- Carries a planetary reducer under a track's carriage and slides across to set its pinion into the rack.
- Datum: reducer axis and carriage underside; x toward the rack, y toward the track's front.
- Reducer, from above: 110 mm spigot, 12 long; four M8 threads on a 130 circle, at 45°.
- Carriage: four M12 screws come down through slots at x = ±48, y = ±84.
- Jack screws from the rack side, 10 mm down: an M8 pull screw at y = 11, a push screw at y = -11.
- Oiling wheel's axle: M10 x 1 at x = 12.7, y = 76.
- Guard below: three M6 screws, 10 mm down, at x = -30 in front and x = -30, -4 behind.
- Peak pinion load, 52 mm down: 4.2 kN along the track, 1.6 kN from the rack, 1.5 kN vertical.
- Room: 30 mm down, x = 88, y = ±113.
- 60 a year.

The reducer must sit square to the rack, so this is a flat plate faced on both sides: S235, 148 x 200 x 20 mm. A laser cuts the outline; the 110 mm bore is then machined as a close seat, with a 0.5 mm lead-in.

The 20 mm carries the M12 threads and the edge threads at mid-thickness, and stays inside the 30 mm of room. The reducer's screw heads sink into 8.5 mm counterbores on the underside, so none stands proud near the pinion.

The plate is lopsided on purpose. It reaches 82 mm toward the rack but only 66 mm away from it, because the pull screw's 20 mm thread needs metal between that edge and the bore. The four wide-set M12 screws hold the pinion load by friction.

The model, in CadQuery:

```python
"""Reducer plate. z = 0 bears on the underside of the carriage; the bore is the reducer's 110 H7 seat."""

import math
import cadquery as cq


def grid(xs, ys):
    return [(x, y) for x in xs for y in ys]


def pair(half, middle=0):
    return (middle - half, middle + half)


def corners(circle):
    return grid(pair(circle / 2 / math.sqrt(2)), pair(circle / 2 / math.sqrt(2)))


right = (1, 0, 0)
back = (0, 1, 0)
coarse = {4: 0.7, 5: 0.8, 6: 1, 8: 1.25, 10: 1.5, 12: 1.75, 16: 2, 20: 2.5}
lead_in = 0.5
pinion_teeth, felt_teeth, rack_teeth = 30, 18, 150
rack_len = 1000
rack_line = 22
rack_back = 192
tooth_pitch = rack_len / rack_teeth
pinion_r, felt_r = (n * tooth_pitch / math.tau for n in (pinion_teeth, felt_teeth))
drive_x = rack_back - rack_line - pinion_r
drive_y = 3765
spigot_d = 110
reducer_circle = 130
slide_x0, slide_x1, slide_len, slide_t = -66, 82, 200, 20
slide_bolts = grid(pair(48), pair(84))
felt_x = rack_back - rack_line - felt_r
felt_y = drive_y - 76
axle_d = 10
jack_screws = pair(11)
jack_drop, jack_thread = slide_t / 2, 20

top = cq.Workplane("XY", origin=(0, 0, slide_t))
slide_edge = cq.Workplane("YZ", origin=(slide_x1, 0, 0))
cover_rear = cq.Workplane("XZ", origin=(0, -slide_len / 2, 0))
cover_front = cq.Workplane(cq.Plane(origin=(0, slide_len / 2, slide_t), xDir=right, normal=back))


def tap_drill(d):
    return {8: 6.8, 12: 10.2}.get(d, d - coarse[d])


def tap(body, face, at, d, depth):
    """Cuts blind tapped holes, with the tap drill running two pitches past the thread."""
    return (
        body.copyWorkplane(face)
        .pushPoints(at)
        .cboreHole(tap_drill(d), d, depth, depth + 2 * coarse[d])
    )


plate = (
    cq.Workplane("XY", origin=(slide_x0, 0, 0))
    .box(slide_x1 - slide_x0, slide_len, slide_t, centered=(False, True, False))
    .edges("|Z")
    .fillet(8)
    .copyWorkplane(top)
    .hole(spigot_d)
    .faces("<Z")
    .edges(cq.selectors.RadiusNthSelector(-1))
    .chamfer(lead_in)
)

plate = plate.copyWorkplane(top).pushPoints(corners(reducer_circle)).cboreHole(9, 14, 8.5)
plate = plate.copyWorkplane(top).pushPoints(slide_bolts).hole(12)
plate = plate.copyWorkplane(top).pushPoints([(felt_x - drive_x, drive_y - felt_y)]).hole(axle_d)

plate = tap(plate, slide_edge, [(-jack_screws[0], jack_drop)], 8, jack_thread)
plate = tap(plate, cover_rear, grid((-30, -4), (slide_t / 2,)), 6, 12)
plate = tap(plate, cover_front, [(-30, slide_t / 2)], 6, 12)

result = plate
```
